The belt pulley on a hoist's mast turns between two fixed cheeks. This small part fills the gap between the pulley's bearing and the far cheek.

- The cheeks are 8 mm thick and 72 mm apart inside. The far one has a reamed 20 mm bore.
- The pulley is 66 mm wide, and its bearings are flush with its faces. Their inner rings are 15 mm inside and 21.4 mm outside. Only the inner ring may be touched.
- The pulley is lowered between the cheeks with this part already in place, and needs at least 2 mm of free width.
- A 15 mm axle then goes through the pulley and 5.5 mm into this part, where it narrows to an M12 thread. A nut with a 26 mm flange clamps it against the far cheek's outer face.
- The axle's far end loads this part sideways with up to 3.9 kN.
- 20 a year, in damp, corrosive air.

With the pulley centred there is 3 mm between bearing and cheek. A loose washer there would fall out as the pulley is lowered, so the spacer is pressed into the cheek and stays put. It stands out 3 mm, which leaves 72 − 3 − 66 = 3 mm of free width.

It is turned from S235 bar and zinc plated. The shank is 20.05 mm for a press fit in the 20 mm bore, with a tapered end to start it. A collar 24 mm across and 2 mm thick stops it against the cheek and passes on the clamping force. In front of the collar a nose 20 mm across and 1 mm long touches the inner ring alone and keeps the collar off the seal.

The shank ends 0.5 mm inside the cheek's outer face, so the nut's flange bears on the cheek. The 15.2 mm bore lets the axle slide in. Over the 5.5 mm that the axle's full diameter reaches in, 3.9 kN presses with 47 MPa.

CAD program (build123d, mm):

```python
"""Short spacer. Pressed into the far cheek, so that the pulley drops into its fork with 3 to spare."""

from collections import namedtuple
from build123d import *

Round = namedtuple("Round", "outer bore grooves", defaults=[(), ()])  # (diameter, z) outlines; grooves: (diameter, floor, z, width)
BEARING = {6202: (15, 21.4, 35, 11), 6205: (25, 33.6, 52, 15)}  # bore, inner ring, outside, width
AXLE_D = BEARING[6202][0]
AXLE_HOLE = AXLE_D + 0.2
PULLEY_W = 66
CHEEK_Y = 36
CHEEK_T = 8
SPACER_D = 20
SPACER_NOSE, SPACER_END = PULLEY_W / 2 - CHEEK_Y, CHEEK_T - 0.5
SHORT_SPACER = Round([(SPACER_D, SPACER_NOSE), (SPACER_D, -2), (24, -2), (24, 0), (SPACER_D + 0.05, 0), (SPACER_D + 0.05, SPACER_END - 0.5), (SPACER_D - 1, SPACER_END)], [(AXLE_HOLE, SPACER_NOSE), (AXLE_HOLE, SPACER_END)])
shape = SHORT_SPACER

(_, low), (_, high) = shape.outer[0], shape.outer[-1]
bore = list(shape.bore) or [(0, low)]
if bore[-1][1] < high:
    bore.append((0, high))
with BuildPart() as body:
    with BuildSketch(Plane.XZ):
        Polygon(*[(d / 2, z) for d, z in [*shape.outer, *reversed(bore)]], align=None)
        for d, floor, z, width in shape.grooves:
            with Locations((d / 2, z)):
                Rectangle(abs(d - floor), width, align=(Align.CENTER, Align.MIN), mode=Mode.SUBTRACT)
    revolve(axis=Axis.Z)

result = body.part
```
